- An upright ball screw lifts the head of a benchtop wire bonder. A nut clamps the inner rings of its two lower bearings up against a shoulder on the screw. This part carries the clamp force from the nut to the lower ring.
- Datum: underside of the lower bearing, measured downward.
- Screw end: 8 mm diameter down to 11 mm; its M8 × 1 thread starts only at 3 mm.
- Inner ring: 8 to 12.5 mm diameter, turning. Outer ring: from 12.56 mm, standing still.
- A fixed plate with an 18 mm hole lies from 0 to 4 mm.
- Nut: 13 mm across flats, 4 mm high. A spanner must reach it from the side, below the plate.
- The motor coupling starts at 13 mm.
- Load: the nut's clamp force, and at worst 226 N from the drive (2π × 0.16 N m × 0.9 / 4 mm).
- Speed: 750 rpm. Bearing grease is present.
- 60 a year.

The nut can't reach the bearing by itself, because the thread starts 3 mm below it. Even if it could, it would sit inside the fixed plate, out of a spanner's reach. A plain sleeve bridges that distance.

- **Length 5 mm.** The nut then lies from 5 to 9 mm: 1 mm clear of the plate, fully on the thread, with 2 mm of thread to spare and 4 mm left to the coupling.
- **Outside 12 mm.** It bears on the 12.5 mm inner ring and stays 0.28 mm a side short of the outer ring, which it would otherwise rub.
- **Bore 8.1 mm.** It slides over the 8 mm thread with 0.05 mm a side.

The drive's 226 N gives only 3.7 MPa on the 61.6 mm² section. Even 5 kN from the nut would give 81 MPa, so strength doesn't set the size.

It is turned from stainless 304 bar, which needs no plating. The end faces must be parallel, or tightening the nut would bend the screw.

CAD program (build123d, mm):

```python
"""Thrust spacer. z runs up from the end on the nut; the bearing's underside, the brief's datum, is at z = 5."""

from build123d import *

RIGHT = (1, 0, 0)
BACK = (0, 1, 0)
UP = (0, 0, 1)
CUT = Mode.SUBTRACT


def aimed(point, way):
    """A place at the point whose z runs along the way."""
    across = RIGHT if abs(Vector(way).X) < 0.5 else BACK
    return Plane(point, x_dir=across, z_dir=way).location


def rod(d, length, *points, way=UP, mode=Mode.ADD):
    with Locations(*[aimed(p, way) for p in points or [(0, 0, 0)]]):
        Cylinder(d / 2, length, align=(Align.CENTER, Align.CENTER, Align.MIN), mode=mode)


def bore(d, depth, *points, way=UP):
    rod(d, depth, *points, way=way, mode=CUT)


outside = 12
inside = 8.1
length = 5

with BuildPart() as sleeve:
    rod(outside, length)
    bore(inside, length)

result = sleeve.part
```
